One shaft carries a camera pod on each end and tilts both by 90° up and down. Distances in mm along the shaft from its middle.

- Two ball bearings, 20 bore and 9 wide, with inner faces at ±34.
- A keyed worm wheel, 20 bore, from −16.5 to −33, with a 1 mm shim between it and the bearing.
- An encoder's magnet ring, 24 bore, from 23.5 to 31.5.
- Pod hubs, 20 bore, from 43.5 to 67 at each end, with 4 mm keys centred at 61. Both pods must point the same way.
- A 6 mm stop pin at 18, standing out at right angles to the keys, and straight up when the pods look level.
- One lead to each pod enters near the middle and runs inside. Its plug measures 10 × 4.5 × 8.
- Torque 3.5 N m. Each pod weighs 1 kg, centred at 99; bumps of 3 g.
- Condensation; 40 a year.

The plugs set the size, not the load. A 10 × 4.5 mm plug is 11 mm across its corners, so the bore is 12, and a 20 mm outside leaves a 4 mm wall. A bump bends the shaft with 9.81 × 3 × 60 mm = 1.8 N m, under 3 MPa.

I turn it from 303 stainless, which cuts easily and stands condensation. It is 134 mm long. The middle is 24 mm thick from −16.5 to 34. One shoulder locates the worm wheel, the other a bearing, and the magnet ring sits between them.

Three keyseats are milled in one row, which lines the pods up. They are 2.5 mm deep and leave 1.5 mm of wall. At 3.5 N m a key pushes with only 350 N. Opposite them, a 24 × 10 mm slot lets both leads in. The leads bend over its edges at every tilt and could chafe through on sharp ones, so the edges are rounded by 0.5 mm, inside and out. The pin's hole is 0.02 mm under size for a press fit.

The model, in CadQuery:

```python
"""Tilt shaft. Along z; +x carries the keys and points forward, +y is down."""

import cadquery as cq

BEARING_6904 = (20, 37, 9)
PRESS = 0.02
JOURNAL = 0.01
KEY = 4
KEY_DEPTH = 2.5
KEY_L = 10
WORM_H = 21.5
GEAR_W = 8
GEAR_HUB = 8.5
CHEEK_X = 42
CHEEK_BOSS = 8
SHAFT_HALF, SHAFT_BORE, SHAFT_MIDDLE, POD_KEY_X, CABLE_SLOT = 67, 12, 24, 61, (24, 10)
SLOT_ROUND = 0.5  # the leads bend over the slot's edges
STOP_X = 18
STOP_PIN = 6

GEAR_TOP, GEAR_KEY = WORM_H + GEAR_W / 2, WORM_H - GEAR_HUB / 2  # the worm wheel's face at the shoulder, and the middle of its key, both measured from z = -CHEEK_X

wheel, bearing, d = GEAR_TOP - CHEEK_X, CHEEK_X - CHEEK_BOSS, BEARING_6904[0] + JOURNAL

middle = (
    cq.Workplane("XY", origin=(0, 0, wheel))
    .circle(SHAFT_MIDDLE / 2)
    .extrude(bearing - wheel)
    .edges("%CIRCLE")
    .chamfer(0.3)
)
bore = cq.Workplane("XY").cylinder(2 * SHAFT_HALF, SHAFT_BORE / 2)
shaft = (
    cq.Workplane("XY")
    .cylinder(2 * SHAFT_HALF, d / 2)
    .edges("%CIRCLE")
    .chamfer(0.8)
    .union(middle)
    .cut(bore)
    .edges(cq.selectors.RadiusNthSelector(0))
    .chamfer(0.5)
)

key_slots = (
    cq.Workplane("YZ", origin=(BEARING_6904[0] / 2 - KEY_DEPTH, 0, 0))
    .pushPoints([(0, z) for z in (-POD_KEY_X, GEAR_KEY - CHEEK_X, POD_KEY_X)])
    .slot2D(KEY_L - PRESS, KEY - PRESS, 90)
    .extrude(KEY)
)
shaft = shaft.cut(key_slots)

cable_slot = cq.Workplane("YZ").slot2D(*CABLE_SLOT, 90).extrude(-SHAFT_MIDDLE)  # both leads enter here
shaft = (
    shaft.cut(cable_slot)
    .edges("not |X")
    .filter(lambda e: e.Center().x < 0 and abs(e.Center().z) < CABLE_SLOT[0] / 2 + 0.1)
    .fillet(SLOT_ROUND)  # inside and out
)

stop_hole = cq.Workplane("XZ", origin=(0, 0, STOP_X)).circle((STOP_PIN - PRESS) / 2).extrude(SHAFT_MIDDLE)
result = shaft.cut(stop_hole)
```
